A reception robot's front shell slides off forward past the neck, so its shoulders have a slot that is open to the rear. This part closes the slot behind the neck. 1,000 a year.

Distances are behind the neck's axis, heights above the floor.
- The neck is 60 mm across and turns 90 degrees each way. It must never touch.
- The slot is 62.4 mm wide beside the neck's axis and widens backward by 3 degrees on each side.
- The shoulders' outer surface rises from 849 mm high at 10 mm to 858 mm at 54 mm. The part continues it.
- The rear shell begins at 54 mm. It is white PC-ABS, 3 mm thick, and its underside is free for 18 mm behind that edge. As far as 57.4 mm it is rebated from below to 1.25 mm, for the lap of the front shell.
- The part stays with the rear shell, which comes off backward.
- Indoor use, wiped clean; it carries no load but a resting hand.

The part is a small piece of shoulder skin, so it is injection moulded in the same PC-ABS as the shells. Colour and surface then match, and it can be cemented to the rear shell.

It is a 3 mm plate whose top follows the shoulder line from 10 to 54 mm behind the neck's axis. There it steps down by the rear shell's 3 mm and runs on as a tab, 2.2 mm thick and 16 mm long. The tab goes under the shell's edge and takes the cement behind the rebate, over 12.6 mm of its length, so the outer surfaces stay level.

An underside that left the top at 45 mm would thicken the plate from 3 to 5.2 mm by its rear edge, and the visible top would sink there as it cools. So the underside runs on 3 mm below the top as far as 51 mm, and drops to the tab within the next 2 mm. The thickest spot then holds a ball of 3.6 mm instead of 4.6 mm. What sink is left lies in the last 4 mm before the seam, and the root of the tab keeps its 2.2 mm.

The sides leave at least 0.3 mm to the slot. They spread backward with it, so the cover comes free as soon as the rear shell moves back. The front is hollowed to an arc that leaves a little over 1 mm round the neck. This arc has 1 degree of draft for an upward pull. The sides have 1 degree too, leaning inward toward the top, as upright ones would drag along the mould. This adds up to 0.13 mm to their gap.

The part in CadQuery (millimetres):

```python
"""Nape cover."""

import math
import cadquery as cq

WALL = 3
NAPE_LINE, NAPE_TAB = [(-10, 848.7), (-30, 852.7), (-45, 856), (-51, 857.36), (-53.8, 858)], (-70, 854.3)  # x, z of the cover behind the neck, and of its tab under the rear shell
NECK_D = 60
NECK_FOOT = 830
NECK_PLAY = 1.2


def tan(degrees):
    return math.tan(math.radians(degrees))


def cone(diameter, start, way, length, draft=1.0):
    """A drafted boss or core pin that widens along its way."""
    return cq.Workplane(obj=cq.Solid.makeCone(diameter / 2, diameter / 2 + length * tan(draft), length, cq.Vector(*start), cq.Vector(*way)))


def neck_slot(more):
    """The opening for the neck. It runs out backward, so that the front shell comes off with the head in place."""
    half, flare = NECK_D / 2 + NECK_PLAY + more, 80 * tan(3)
    return (
        cq.Workplane("XY", origin=(0, 0, NECK_FOOT))
        .moveTo(1, half)
        .threePointArc((half, 0), (1, -half))
        .lineTo(-79, -half - flare)
        .lineTo(-79, half + flare)
        .close()
        .extrude(32)
    )


def nape_cover():
    """It fills the slot behind the neck, and is cemented under the crest of the rear shell."""
    (front, low), (back, high), (end, under) = NAPE_LINE[0], NAPE_LINE[-1], NAPE_TAB
    top = [*NAPE_LINE, (back - 0.1, high - WALL), NAPE_TAB]
    below = [(20, low - WALL - 6), *[(x, z - WALL) for x, z in NAPE_LINE[:-1]], (back + 0.8, high - WALL - 2.2), (end, under - 2.2), (-100, under - 2.2)]  # parallel to the top up to the line's last point but one, against a sink mark
    skin = cq.Workplane("XZ").polyline([*top, (end - 0.3, 835), (front + 0.3, 835)]).close().extrude(40, both=True)
    hinge = low - WALL - 0.3
    for lean in (1, -1):  # the sides' draft, about a line just under the piece
        skin = skin.intersect(neck_slot(-0.3).rotate((front, 0, hinge), (front - 1, 0, hinge + tan(6)), lean))
    skin = skin.cut(cone(NECK_D + 2 * NECK_PLAY - 0.6, (0, 0, NECK_FOOT), (0, 0, 1), 40))
    inside = cq.Workplane("XZ").polyline([*below, (-100, 820), (20, 820)]).close().extrude(60, both=True)
    return skin.cut(inside)


result = nape_cover()
```
